A banjo's skin is folded round a wire, and this ring pushes that fold down to tighten it. Measured from the pot's axis and the head's face, the skin's outside is at 140.0 mm radius. The fold spans 140.5 to 144.1 mm, with its top 11 mm down.

Eight bought hooks pull down on the ring, at 31.25° from the neck and every 42.5° on, with up to 720 N each. Their shanks stand at 148.0 mm radius, and their claws bear 5 mm down. A claw is 10 mm wide with a 1.5 mm mouth, and its tip, 1.4 mm thick and 1.4 mm deep, spans 144.1 to 145.5 mm radius. The ring must lift out past a neck hollowed to 148.1 mm, and strings cross 2 mm above the head at the tail. A tailpiece leans on the outside there with about 440 N. Sweaty hands touch it. We need 40 a year.

The neck's gap is the hard case: 62.5° without a hook, about 155 mm of ring under 5.3 N/mm of skin pull. Treated as a beam fixed at both hooks, it sees about 10,600 N·mm. A section 12 mm high has a modulus near 92 mm³, which gives about 115 MPa.

C260 brass bar is rolled flat, brazed, milled and chromed. Brazing softens the seam, so it goes about a fifth of the way between two closely spaced hooks, where bending is least.

The inside radius is 140.6 mm, 0.6 mm clear of the skin. Outside a 3.3 mm band, a 2 mm groove takes the claw tips, and a 1 mm lip stops them slipping off. The groove runs all round, open to the face, for a stock cutter. The outside comes to 146.9 mm, 1.2 mm inside the neck's hollow. The lower inside edge is rounded 1 mm, because the taut skin turns round it.

The part in CadQuery (millimetres):

```python
"""Tension hoop. Its seam, soft from brazing, goes about a fifth of the way between two closely spaced hooks, where the hoop bends least."""

import cadquery as cq

POT_R = 279.4 / 2  # standard 11 inch head seat
SKIN = 0.3
HOOP_PLAY = 0.6
HOOP_IN, HOOP_BAND, HOOP_GROOVE, HOOP_LIP, HOOP_EDGE = POT_R + SKIN + HOOP_PLAY, 3.3, 2, 1, 1
HOOP_OUT = HOOP_IN + HOOP_BAND + HOOP_GROOVE + HOOP_LIP
HOOP_TOP = 1
LIP_Z = -5
GROOVE_Z = -7
HOOP_BACK = -11

band, lip = HOOP_IN + HOOP_BAND, HOOP_OUT - HOOP_LIP
hoop = (
    cq.Workplane("XZ")
    .polyline([(HOOP_IN, HOOP_BACK), (HOOP_OUT, HOOP_BACK), (HOOP_OUT, LIP_Z), (lip, LIP_Z), (lip, GROOVE_Z),
               (band, GROOVE_Z), (band, HOOP_TOP), (HOOP_IN, HOOP_TOP)])
    .close()
    .revolve(360, (0, 0, 0), (0, 1, 0))
)
hoop = hoop.faces(">Z").edges().fillet(HOOP_EDGE)
hoop = hoop.faces("<Z").edges(cq.selectors.RadiusNthSelector(0)).fillet(HOOP_EDGE)  # the taut skin turns round this edge

result = hoop
```
